- Beam along one side of a pool robot, outside its track; holds both roller axles and the drive shaft's end. 10,000 a year.
- Datum: robot's middle on the floor; x outward, y along travel, z up.
- Axles: 10 mm, ending at x 203.5, at y ±175, z 51.
- Track wheels, turning on the axles: hubs end at x 190.4, flanges at x 202; the flanges' 18.8 mm holes surround the axles' sockets.
- Drive bush: 13.8 mm body, 18 mm lip, back of lip at x 199, at y 0, z 96.
- Chassis: 10 mm bosses ending at x 175, y ±92, z 62, for 4.2 mm screws. M5 bolts at y ±55, z 91.3 clamp 28 mm spacers there.
- Track: x 175.5 to 196.5, pulling each axle inward along y with 160 N.
- Bumpers: seats for 3.5 mm screws at x 219, (y, z) = (±70, 75), (±117, 62), (±170, 44); the spaces behind them must drain.
- Cover: seats for 2.9 mm screws at x 222, y 0, z 96 and 62.
- Chlorinated water, 35 °C.

The plate holds the axles apart against the track, so it must neither creep much nor swell. PBT-GF30 takes up little water and keeps the tension as set.

The web is 4 mm thick, from x 203 to 207. If it took the track's whole offset pull, 160 N x 19 mm over a section 45 mm high would give 3040 / 120 = 25 MPa. That is an upper bound, since the long axle takes part of the bending.

Each axle lies in a blind socket 12.7 mm deep. Its last 7.5 mm is parallel for a true fit, and the mouth is flared for assembly. The drive bush has a similar seat.

Two hollow posts reach inward past the track to the chassis. Their ends are 2 mm sockets that centre on the chassis' bosses before the screws go in. The two M5 bolts make four fixings in all.

Bosses on the outside carry bumpers and cover, and four 5 mm holes drain the bumpers. The posts are cored from outside and the sockets from inside, so the mould parts in the web.

The model, in CadQuery:

```python
"""Side plate. The beam behind the bumpers, here called arms: it carries both axles, the spacers' bolts and the end of the drive shaft."""

import math
import cadquery as cq

WALL, DRAFT, LEAST_DRAFT, GAP = 3, 1, 0.6, 0.3
LAND = 7.5  # the part of a moulded bore that has no draft
OUT = 1
IN = -1
SIGNS = (1, -1)
PILOT = {2.2: 1.7, 2.9: 2.3, 3.5: 2.8, 4.2: 3.3}  # holes for thread-forming screws
CLEAR = {2.2: 2.5, 2.9: 3.3, 3.5: 4, 4: 4.5, 4.2: 4.7, 5: 5.5, 6: 6.6}
MIDDLE_SCREW_Z, MIDDLE_SEAT_X = (96, 62), 222
PLATE_X, ARM_X, PLATE_Z = 203, 207, (53, 109)
ARM_ROOT, ARM_TIP = (72, 82, 29), (172, 48, 21.5)  # y, z, radius
ARM_SCREWS = [(70, 75), (117, 62), (170, 44)]
ARM_SEAT_X = 219
ARM_VENTS, ARM_VENT_D = [(76, 103), (172, 34)], 5  # in the side plate: each arm floods and drains through them
AXLE_Y, AXLE_Z = 175, 51
AXLE_D = 10
AXLE_HALF = 203.5
AXLE_SOCKET_X = 191
DRIVE_Z = 96
GUIDE = (55, 91.3)
PEG_D = 16
PLATE_POST, PLATE_SEAT_X, PLATE_BOSS_D, PLATE_SOCKET = (92, 62), 175, 10, 2
BUSH_D = 14
BUSH_LIP = 1.5
SHAFT_X = (144, 171, 197.2, 207)


def tan(degrees):
    return math.tan(math.radians(degrees))


def side(x):
    """The workplane across x whose own z points out of the right side."""
    return cq.Workplane("YZ", origin=(x, 0, 0))


def pegs(x, points, way, d, length, draft=0):
    """Round bosses or holes, d across at x, that narrow along way by their draft."""
    origin, axis = cq.Vector(0, 0, 0), cq.Vector(0, 0, way)
    if draft:
        peg = cq.Solid.makeCone(d / 2, d / 2 - length * tan(draft), length, origin, axis)
    else:
        peg = cq.Solid.makeCylinder(d / 2, length, origin, axis)
    return side(x).pushPoints(points).eachpoint(lambda loc: peg.moved(loc), True)


def pilots(x, points, way, screw, depth):
    """The cored holes for thread-forming screws, at their size halfway down."""
    return pegs(x, points, way, PILOT[screw] + depth * tan(LEAST_DRAFT), depth, LEAST_DRAFT)


def seats(x, points, d, depth):
    """Cored seats: a flared mouth, then a parallel land at the bottom."""
    flare = depth - LAND
    seat = (
        cq.Workplane("XZ")
        .polyline([(0, 0), (d / 2 + 0.3, 0), (d / 2, flare), (d / 2, depth), (0, depth)])
        .close()
        .revolve(360, (0, 0, 0), (0, 1, 0))
        .val()
    )
    return side(x).pushPoints(points).eachpoint(lambda loc: seat.moved(loc), True)


PLATE_POSTS, GUIDE_BOLTS = [[(s * y, z) for s in SIGNS] for y, z in (PLATE_POST, GUIDE)]


def arm_outline(x, hand=1):
    """A tapered slot from the arm's root to its tip."""
    (root, r0), (tip, r1) = [(cq.Vector(hand * y, z, 0), r) for y, z, r in (ARM_ROOT, ARM_TIP)]
    way = (tip - root).normalized()
    lean = (r0 - r1) / (tip - root).Length
    across = way.cross(cq.Vector(0, 0, 1))
    a, b = [way * lean + across * (s * math.sqrt(1 - lean * lean)) for s in SIGNS]
    start, turn = root + a * r0, tip + b * r1
    return (
        side(x)
        .moveTo(start.x, start.y)
        .threePointArc(root - way * r0, root + b * r0)
        .lineTo(turn.x, turn.y)
        .threePointArc(tip + way * r1, tip + a * r1)
        .close()
    )


thickness = ARM_X - PLATE_X
plate = (
    side(PLATE_X)
    .center(0, sum(PLATE_Z) / 2)
    .rect(2 * ARM_ROOT[0], PLATE_Z[1] - PLATE_Z[0])
    .extrude(thickness)
)
for hand in SIGNS:
    plate = plate.union(arm_outline(PLATE_X, hand).extrude(thickness))
vents = [(s * y, z) for y, z in ARM_VENTS for s in SIGNS]
plate = plate.cut(pegs(PLATE_X, GUIDE_BOLTS, OUT, CLEAR[5], thickness))
plate = plate.cut(pegs(PLATE_X, vents, OUT, ARM_VENT_D, thickness))

# Hollow posts, whose sockets are located by the chassis' bosses
plate = (
    plate
    .union(pegs(PLATE_X, PLATE_POSTS, IN, PEG_D, PLATE_X - PLATE_SEAT_X + PLATE_SOCKET, LEAST_DRAFT))
    .cut(pegs(PLATE_SEAT_X, PLATE_POSTS, IN, PLATE_BOSS_D + 0.1, PLATE_SOCKET, -5))
    .cut(pegs(ARM_X, PLATE_POSTS, IN, 10.2, ARM_X - PLATE_SEAT_X - WALL, LEAST_DRAFT))
    .cut(pegs(PLATE_SEAT_X, PLATE_POSTS, OUT, CLEAR[4.2], 4))
)

# Sockets for the axles
axles = [(s * AXLE_Y, AXLE_Z) for s in SIGNS]
plate = (
    plate
    .union(pegs(PLATE_X, axles, IN, 17.4, PLATE_X - AXLE_SOCKET_X, DRAFT))
    .cut(seats(AXLE_SOCKET_X, axles, AXLE_D + 0.15, AXLE_HALF + 0.2 - AXLE_SOCKET_X))
)

# Seat of the drive shaft's bush
mouth = SHAFT_X[2] + GAP + BUSH_LIP
drive = [(0, DRIVE_Z)]
plate = (
    plate
    .union(pegs(PLATE_X, drive, IN, BUSH_D + 6, PLATE_X - mouth, DRAFT))
    .union(pegs(ARM_X, drive, OUT, BUSH_D + 5, 3, DRAFT))
    .cut(seats(mouth, drive, BUSH_D, SHAFT_X[3] + 0.5 - mouth))
)

# Screw bosses for the arms and the cover
arms = [(s * y, z) for y, z in ARM_SCREWS for s in SIGNS]
plate = (
    plate
    .union(pegs(ARM_X, arms, OUT, 8, ARM_SEAT_X - ARM_X, DRAFT))
    .cut(pilots(ARM_SEAT_X, arms, IN, 3.5, 13))
)
for z in MIDDLE_SCREW_Z:
    length, depth = (12.5, 12.5) if z == DRIVE_Z else (15.5, 16)
    plate = (
        plate
        .union(pegs(MIDDLE_SEAT_X, [(0, z)], IN, 6.4, length, -DRAFT))
        .cut(pilots(MIDDLE_SEAT_X, [(0, z)], IN, 2.9, depth))
    )

result = plate
```
